An actuator's ball screw is turned by this belt pulley on its rear end. Datum: the pulley's front face, which rests on a flat steel flange; measure backwards.
- Shaft: 10 mm, ending at 16 mm, with a 3 mm wide key from 1 to 15 mm whose top is 6.2 mm from the axis.
- Belt: AT5, 16 mm wide, guided by the flange in front and a washer behind. The driving pulley has 22 teeth, and the ratio is 1:1.
- The washer has a spigot 9.95 mm across and 1 mm long that enters the bore. An M4 screw in the shaft's end pulls it up, and it must clamp the pulley, never the shaft.
- The pulley has to be held still while that screw is tightened, through two 3.5 mm holes in the washer on a 22 mm circle.
- Torque up to 5 N m, 3,000 rpm.
- 250 needed each year.

The clamping sets the width. The shaft ends at 16 mm and the spigot takes 1 mm, so the pulley must be over 17 mm wide. At 18 mm there is 1 mm of air left at the shaft's end, and the belt has 1 mm of room on each side.

It is sawn from 22-tooth aluminium bar, 33.8 mm across, and bored to 10 mm true to its teeth, so the belt's tension stays even through a turn. Black anodising protects the teeth.

The broached keyway is 3 mm wide and reaches 6.4 mm from the axis, 0.2 above the key. At 5 N m the key presses with 1,000 N on about 11 x 1.2 mm, or 76 MPa, which 6061-T6 bears. Two 3 mm holes, 4 deep, in the rear face take a pin spanner through the washer.

The part in CadQuery (millimetres):

```python
"""Screw pulley; z = 0 is its rear face, and z runs forward to the brief's datum at 18."""

import cadquery as cq

FINE_EDGE = 0.3  # broken edges
PIN_HOLE_D, PIN_HOLE_DEPTH = 3, 4  # for pin spanners
SEAT_D = 10
TEETH = 22
PULLEY_D, PULLEY_W, PULLEY_PIN_CIRCLE = 33.8, 18, 22
GAP_ROOT_D, GAP_ROOT_W, GAP_TOP_W = 31.3, 2.7, 3.85
KEY_W = 3
KEYWAY_TO = 6.4
PULLEY_PINS = [(0, side * PULLEY_PIN_CIRCLE / 2) for side in (-1, 1)]


def sleeve(outside, bore, length, edge):
    """A plain ring with all four edges broken."""
    return (
        cq.Workplane("XY")
        .circle(outside / 2)
        .circle(bore / 2)
        .extrude(length)
        .edges("%CIRCLE")
        .chamfer(edge)
    )


def tooth_gaps():
    """The AT5 gaps round a pulley."""
    root, top = GAP_ROOT_D / 2, PULLEY_D / 2
    gap = (
        cq.Workplane("XY")
        .polyline([(root, -GAP_ROOT_W / 2), (top, -GAP_TOP_W / 2), (top, GAP_TOP_W / 2), (root, GAP_ROOT_W / 2)])
        .close()
        .extrude(PULLEY_W)
        .val()
    )
    return cq.Workplane("XY").polarArray(0, 0, 360, TEETH).eachpoint(lambda loc: gap.moved(loc))


keyway = cq.Workplane("XY").box(KEYWAY_TO, KEY_W, PULLEY_W, centered=(False, True, False))
pin_holes = cq.Workplane("XY").pushPoints(PULLEY_PINS).circle(PIN_HOLE_D / 2).extrude(PIN_HOLE_DEPTH)

result = (
    sleeve(PULLEY_D, SEAT_D, PULLEY_W, FINE_EDGE)
    .cut(tooth_gaps())
    .cut(keyway)
    .cut(pin_holes)
)
```
